In a three-plunger pump, this rod turns the crank's motion into a push on a crosshead. Its cap is a separate part. Sizes are from the crankpin's centre, with x toward the crosshead pin (mm).

- Crankpin 27.95 across, with a 14.4 cylindrical land, between cheeks 18 apart
- Cap joins at x = 0 with two M5 screws at y = ±18.5, which reach 10.5 in
- Cap's two locating lips are 2 high, with inner flanks at y = -22 and +23
- Crosshead pin 12.03 across, at x = 59
- The crosshead is hollow: its recess is 12.8 wide along the pin and 20 high, with 4.5 corner radii, from 11.5 behind the pin to 9.5 ahead of it
- Push 3,870 N, 1,725 times a minute; only a light pull
- Swing 6.2 degrees each way
- Splash oil
- 18,000 a year, at low cost

The load is nearly all push, so the rod is a strut with a bearing at each end. I die cast it in A380 and let the alloy run directly on the pins, which saves two bushes.

The big end is 17.6 mm wide and bears 3,870 / (28 x 14.4) = 9.6 MPa. The eye is 12 mm wide to suit the recess and bears 3,870 / (12 x 12) = 27 MPa. That is the figure to watch in a wear test. A 3 mm hole in the eye's tip feeds it oil from the unloaded side.

The eye is a ball of 9 mm radius between two flats, and the shank is 16 mm round between the same flats, so both can swing inside the recess. A 4 mm window through the shank leaves two webs of about 4 mm, which cast evenly. They carry 3,870 / 103 mm² = 38 MPa.

Steps beside the joint face take the cap's lips with 0.03 mm of play. The big end is bored with the cap screwed on, so the two stay a pair.

The part in CadQuery (millimetres):

```python
"""Connecting rod."""

from math import radians, tan
import cadquery as cq

SIDES = (-1, 1)
STOCK = 0.5  # on the machined faces of die castings
DRAFT = 1.5
ROD_L = 59
CRANKPIN_D = 28
BIG_END_R, ROD_W, EYE_W, EYE_R = 19, 17.6, 12, 9
SHANK_AT, SHANK_R, WINDOW_W, WINDOW_END = 20.5, 8, 4, 47  # the shank clears the cheeks, and swings inside the crosshead
CAP_SCREW_AT = 18.5
LUG_R = 6
LUG_H = 14
REGISTERS = (-22, 23)
REGISTER_H = 2
REGISTER_PLAY = 0.03
EYE_OIL_D = 3
EYE_HOLE_D = 12.06
CAP_TAP = (5, 0.8, LUG_H)


def slope(angle):
    return tan(radians(angle))


def doubled(half):
    """An outline from its right half."""
    return [*half, *[(-u, -v) for u, v in half]]


def drafted_slab(width, draft):
    """The space between two drafted flats, width apart at the parting plane y = 0."""
    edge = width / 2 - 20 * slope(draft)
    return (
        cq.Workplane("YZ", origin=(-STOCK, 0, 0))
        .polyline(doubled([(0, -width / 2), (20, -edge), (20, edge)]))
        .close()
        .extrude(2 * ROD_L)
    )


def lugs():
    """The two screw lugs of rod and cap, from the joint face along x."""
    blank = (
        cq.Workplane("YZ", origin=(-STOCK, 0, 0))
        .moveTo(0, -LUG_R - 0.5)
        .lineTo(CAP_SCREW_AT, -LUG_R)
        .threePointArc((CAP_SCREW_AT + LUG_R, 0), (CAP_SCREW_AT, LUG_R))
        .lineTo(0, LUG_R + 0.5)
        .lineTo(-CAP_SCREW_AT, LUG_R)
        .threePointArc((-CAP_SCREW_AT - LUG_R, 0), (-CAP_SCREW_AT, -LUG_R))
        .close()
        .extrude(LUG_H + STOCK, taper=DRAFT)
    )
    # the lugs' far ends fall away from x = LUG_H at half the big end's radius
    y = 2 * BIG_END_R
    top = LUG_H + BIG_END_R / 2 * slope(DRAFT)
    side = top - y * slope(DRAFT)
    seats = (
        cq.Workplane("XY")
        .polyline([(-2 * STOCK, -y), (side, -y), (top, 0), (side, y), (-2 * STOCK, y)])
        .close()
        .extrude(ROD_W, both=True)
    )
    return blank.intersect(seats)


def rod_casting():
    """The big end's centre is the origin, the small end lies along x and the pins along z."""
    big_end = (
        cq.Workplane("XY")
        .circle(BIG_END_R)
        .extrude(ROD_W / 2, both=True)
        .union(
            cq.Workplane("XY")
            .polyline([(8, 2 - BIG_END_R), (SHANK_AT, -EYE_R), (SHANK_AT + 0.8, 0), (SHANK_AT, EYE_R), (8, BIG_END_R - 2)])
            .close()
            .extrude(ROD_W / 2, both=True)
        )
        .intersect(drafted_slab(ROD_W, 1))
    )
    # round shank and ball-shaped eye, between two drafted flats
    shank = (
        cq.Workplane("YZ", origin=(SHANK_AT, 0, 0))
        .circle(SHANK_R)
        .extrude(ROD_L - SHANK_AT)
        .union(cq.Workplane("XY", origin=(ROD_L, 0, 0)).sphere(EYE_R))
        .intersect(drafted_slab(EYE_W, DRAFT))
    )
    # a window in the shank
    window = (
        cq.Workplane("XZ", origin=((BIG_END_R + WINDOW_END) / 2, 0, 0))
        .placeSketch(cq.Sketch().rect(WINDOW_END - BIG_END_R, WINDOW_W).vertices().fillet(1.5))
        .extrude(BIG_END_R, taper=-2)
    )
    return big_end.union(lugs()).union(shank).cut(window).cut(window.mirror("XZ"))


# the joint face, machined at x = 0
rod = rod_casting().intersect(
    cq.Workplane("XY").box(2 * ROD_L, 2 * ROD_L, 2 * ROD_L, centered=(False, True, True))
)

# crankpin bore, pin hole and cap screw holes
rod = (
    rod.cut(cq.Workplane("XY").circle(CRANKPIN_D / 2).extrude(ROD_W, both=True))
    .cut(cq.Workplane("XY", origin=(ROD_L, 0, 0)).circle(EYE_HOLE_D / 2).extrude(ROD_W, both=True))
    .cut(
        cq.Workplane("YZ")
        .pushPoints([(s * CAP_SCREW_AT, 0) for s in SIDES])
        .circle(CAP_TAP[0] / 2)
        .extrude(2 * LUG_H)
    )
)

# steps for the cap's lips
rod = rod.cut(
    cq.Workplane("XY")
    .pushPoints([(0, y + s * (LUG_R - REGISTER_PLAY) / 2) for s, y in zip(SIDES, REGISTERS)])
    .box(2 * (REGISTER_H + STOCK), LUG_R, ROD_W)
)

# oil hole in the eye
rod = rod.cut(cq.Workplane("YZ", origin=(ROD_L, 0, 0)).circle(EYE_OIL_D / 2).extrude(2 * EYE_R))

result = rod
```
